- Takes torque from a plain motor shaft and drives three planets. Datum z = 0: motor face.
- Motor shaft: 24 mm, j6 or k6, tip at z = 58.
- Clamp ring: 28 mm bore, z = 16 to 30, squeezes this part on to the shaft. Its 3 mm keeper pin points inwards at z = 23, to 12.5 mm from the axis.
- Bearing: 30 mm bore, z = 36 to 49, held by a shoulder and a 1.5 mm retaining ring.
- Planets: module 1, 20°, 36 straight teeth, on a 30 mm radius, z = 87 to 105.
- Hollow output shaft around it: 32 mm bore from z = 52 to 64, narrowing to 27 mm at z = 69, closed at z = 108.
- Torque: 16 Nm rated, 46 Nm at an emergency stop.
- 400 a year. The maker cannot grind gear teeth.

One piece from socket to teeth avoids a second joint that could slip. A 12 mm pitch radius at module 1 gives 24 teeth. They are 20 mm long and overlap the planets by 1 mm at each end.

Tempered 31CrMoV9 is turned, hobbed and nitrided on the teeth only, without a quench, so the flanks can stay as hobbed and the clamping fingers keep no brittle skin.

The 24.025 mm socket ends 1 mm beyond the shaft's tip. Two crossed slots, 1.5 mm wide, make four fingers about 2 mm thick. They run 7 mm past the clamp ring so that the fingers can bend, and end in the relief at the start of the bearing seat. A 3.4 mm hole takes the keeper pin loosely.

A 36 mm collar is the bearing's shoulder. The 20 mm neck lets the hob run out; at 46 Nm it sees 29 MPa in shear.

The part in CadQuery (millimetres):

```python
"""Sun gear. Here z = 0 is its motor end, 16 mm above the motor face; the teeth are at the top."""

import cadquery as cq
from math import acos, asin, cos, pi, radians, sin, tan

INPUT_BEARING = INPUT_D, INPUT_OD, INPUT_W = 30, 55, 13  # 6006
CLIPS = {  # DIN 471 and 472, by seat: groove diameter, groove width, thickness, back, lug, eye
    30: (28.6, 1.6, 1.5, 3.5, 5, 2),
    35: (33, 1.6, 1.5, 3.9, 5.6, 2.5),
    40: (37.5, 1.85, 1.75, 4.4, 6, 2.5),
    55: (58, 2.15, 2, 5, 6.8, 2.5),
}
K5 = 0.01
CLAMP_PLAY = 0.05
SOCKET_F6 = 0.025
EDGE = 0.5
RELIEF_W, RELIEF = 2, 0.6  # wheel run-out at ground shoulders
MODULE, PRESSURE_ANGLE, THINNING = 1, 20, 0.02  # with the play in the planets' needle bearings, 6 arcmin of backlash at the output
DEDENDUM, ROOT_R = 1.25 * MODULE, 0.3 * MODULE
SUN_TEETH = 24
GEAR_W = 20
RING_H = 30
LIP_T = 3
RING_DEPTH = 49
ADAPTER_H = 57
CLAMP_ROOM_H = 33
PLUG_Z = 23
MOTOR_SHAFT_D, MOTOR_SHAFT_ROOM = 24, 59
HUB_D, HUB_COLLAR_D, HUB_CLIP_LAND, HUB_FLOOR, SLOT_W, SLOT_L, WAIST_L = 28, 36, 5, 4, 1.5, 21, 3
NECK_D, NECK_R = 20, 2
CLAMP_H = 14
KEEPER_HOLE = 3.4
RING_Z = ADAPTER_H + RING_DEPTH - RING_H
MESH_Z = RING_Z + RING_H - GEAR_W / 2
INPUT_Z = CLAMP_ROOM_H + LIP_T
HUB_Z = PLUG_Z - CLAMP_H / 2
HUB_SHOULDER, SOCKET_L, SUN_L = INPUT_Z - HUB_Z, MOTOR_SHAFT_ROOM - HUB_Z, MESH_Z + GEAR_W / 2 - HUB_Z
HUB_COLLAR_AT, HUB_JOURNAL_END = CLAMP_H + WAIST_L, HUB_SHOULDER + INPUT_W + HUB_CLIP_LAND
HUB_L, TEETH_AT = SOCKET_L + HUB_FLOOR, SUN_L - GEAR_W


def polar(r, angle):
    return r * cos(angle), r * sin(angle)


def gear_outline(teeth):
    """Involute teeth with round roots, one on +x."""
    pitch = MODULE * teeth / 2
    base = pitch * cos(radians(PRESSURE_ANGLE))
    low, high = pitch - DEDENDUM, pitch + MODULE
    width = pi * MODULE / 2 - THINNING

    def half_angle(r):
        at_pitch, here = acos(base / pitch), acos(base / r)
        return width / 2 / pitch + tan(at_pitch) - at_pitch - tan(here) + here

    foot = max(low + ROOT_R, base)
    radii = [foot + (high - foot) * i / 4 for i in range(5)]
    foot_angle = half_angle(foot)
    # the root's rounding runs from the radial flank to the root circle
    turn = asin(ROOT_R / (low + ROOT_R))
    flank_end = (low + ROOT_R) * cos(turn)
    step = 2 * pi / teeth

    outline = cq.Workplane("XY").moveTo(*polar(foot, -foot_angle))
    for i in range(teeth):
        at, following = i * step, (i + 1) * step
        right = [polar(r, at - half_angle(r)) for r in radii]
        left = [polar(r, at + half_angle(r)) for r in reversed(radii)]
        outline = (
            outline
            .spline(right[1:], includeCurrent=True)
            .threePointArc(polar(high, at), left[0])
            .spline(left[1:], includeCurrent=True)
            .lineTo(*polar(flank_end, at + foot_angle))
            .tangentArcPoint(polar(low, at + foot_angle + turn), relative=False)
            .threePointArc(polar(low, at + step / 2), polar(low, following - foot_angle - turn))
            .tangentArcPoint(polar(flank_end, following - foot_angle), relative=False)
            .lineTo(*polar(foot, following - foot_angle))
        )
    return outline.close()


def make_gear(teeth, width):
    """The teeth's ends are chamfered down to the pitch circle, so that they slide into mesh."""
    pitch = MODULE * teeth / 2
    envelope = (
        cq.Workplane("XZ")
        .polyline([(0, 0), (pitch, 0), (pitch + width / 2, width / 2), (pitch, width), (0, width)])
        .close()
        .revolve(360, (0, 0, 0), (0, 1, 0))
    )
    return gear_outline(teeth).extrude(width).intersect(envelope)


clip_d, clip_w = CLIPS[INPUT_D][:2]
clip_at = HUB_SHOULDER + INPUT_W
clamp_r = (HUB_D - CLAMP_PLAY) / 2
waist_r = (HUB_D - RELIEF) / 2
seat_r = (INPUT_D + K5) / 2
seat_relief_r = (INPUT_D - RELIEF) / 2
socket_r = (MOTOR_SHAFT_D + SOCKET_F6) / 2
socket_relief_r = (MOTOR_SHAFT_D + RELIEF) / 2

sun = (
    cq.Workplane("XZ")
    .moveTo(0, 0)
    .lineTo(clamp_r - EDGE, 0)
    .lineTo(clamp_r, EDGE)
    .lineTo(clamp_r, CLAMP_H)
    .lineTo(waist_r, CLAMP_H)  # the fingers bend from here on, beyond the clamp ring
    .lineTo(waist_r, HUB_COLLAR_AT)
    .lineTo(HUB_COLLAR_D / 2, HUB_COLLAR_AT)
    .lineTo(HUB_COLLAR_D / 2, HUB_SHOULDER)
    .lineTo(seat_relief_r, HUB_SHOULDER)
    .lineTo(seat_relief_r, HUB_SHOULDER + RELIEF_W)
    .lineTo(seat_r, HUB_SHOULDER + RELIEF_W)  # shaft seat 6006
    .lineTo(seat_r, clip_at)
    .lineTo(clip_d / 2, clip_at)
    .lineTo(clip_d / 2, clip_at + clip_w)
    .lineTo(seat_r, clip_at + clip_w)
    .lineTo(seat_r, HUB_JOURNAL_END - EDGE)
    .lineTo(seat_r - EDGE, HUB_JOURNAL_END)
    .lineTo(HUB_D / 2, HUB_JOURNAL_END)
    .lineTo(HUB_D / 2, HUB_L - EDGE)
    .lineTo(HUB_D / 2 - EDGE, HUB_L)
    .lineTo(NECK_D / 2 + NECK_R, HUB_L)
    .tangentArcPoint((NECK_D / 2, HUB_L + NECK_R), relative=False)
    .lineTo(NECK_D / 2, TEETH_AT)  # the hob runs out here
    .lineTo(0, TEETH_AT)
    .close()
    .revolve(360, (0, 0, 0), (0, 1, 0))
)

socket = (
    cq.Workplane("XZ")
    .polyline([
        (0, 0),
        (socket_r + EDGE, 0),
        (socket_r, EDGE),
        (socket_r, SOCKET_L - RELIEF_W),
        (socket_relief_r, SOCKET_L - RELIEF_W),
        (socket_relief_r, SOCKET_L),
        (0, SOCKET_L),
    ])
    .close()
    .revolve(360, (0, 0, 0), (0, 1, 0))
)
sun = sun.cut(socket)

slot = cq.Workplane("XY").box(2 * HUB_D, SLOT_W, SLOT_L, centered=(True, True, False))
for angle in (0, 90):  # four fingers
    sun = sun.cut(slot.rotate((0, 0, 0), (0, 0, 1), angle))

# the clamp ring's pin lies loosely in it
pin_hole = cq.Workplane("XZ", origin=(0, 0, CLAMP_H / 2)).circle(KEEPER_HOLE / 2).extrude(HUB_D)
sun = sun.cut(pin_hole)

sun = sun.union(make_gear(SUN_TEETH, GEAR_W).translate((0, 0, TEETH_AT)))

result = sun
```
